- Locates the lower end of a butterfly valve's disc and lets it turn 90°. It transmits no torque.
- Depths below the pipe axis: hole in the disc, 14 mm, reamed to 10.5 mm, floor at 10 mm and mouth at 24 mm; rubber seat with a 13.2 mm hole and rounded 12.38 mm ribs, 23 to 31.5 mm; bearing of 14 mm bore, 32 to 44 mm; closing plug from 50 mm down.
- Enters from below through a 16.5 mm port, and must come out the same way for service, when only its end face can be reached.
- Carries 1.66 kN sideways from the disc.
- Wet, up to 100 °C.
- 4,000 a year.

A plain round pin is enough, since nothing drives through it. It is 38 mm long and sits from 11.5 to 49.5 mm below the axis. That leaves 1.5 mm to the hole's floor and 0.5 mm to the plug, so it cannot jam endwise, yet it fills the whole bearing and enters the disc by 12.5 mm.

With the load at the middle of its grip in the disc, the arm to the bearing's near edge is about 13 mm. Bending is 1,660 × 13 / 268 = 81 MPa, modest for 420 stainless. The bar is turned, then ground to 13.97 mm for the bearing.

The upper end tapers by 0.8 mm in radius over 2 mm, to open the rubber ribs without cutting them. An M6 thread in the lower end takes a puller.

The part in CadQuery (millimetres):

```python
"""Lower stem. z runs up from its lower end, which sits 49.5 mm below the pipe axis."""

import math
import cadquery as cq

screw_d = 6
screw_core = 5
stem_d = 13.97  # f7 in the bearing
lower_l = 38
lower_tap = 10
lower_drill = 14
lead_in, lead_l = 0.8, 2


def turned(corners):
    """A solid of revolution about z, from corners (radius, z)."""
    return cq.Workplane("XZ").polyline(corners).close().revolve(360, (0, 0, 0), (0, 1, 0))


def blind(d, depth):
    """A hole from the origin along +z that ends in a 140 degree drill point."""
    tip = depth + d / 2 * math.tan(math.radians(20))
    return turned([(0, 0), (d / 2, 0), (d / 2, depth), (0, tip)])


r = stem_d / 2
stem = turned([(0, 0), (r - lead_in, 0), (r, lead_in), (r, lower_l - lead_l), (r - lead_in, lower_l), (0, lower_l)])
stem = stem.cut(cq.Workplane("XY").circle(screw_d / 2).extrude(lower_tap))  # M6 for a puller
stem = stem.cut(blind(screw_core, lower_drill))

result = stem
```
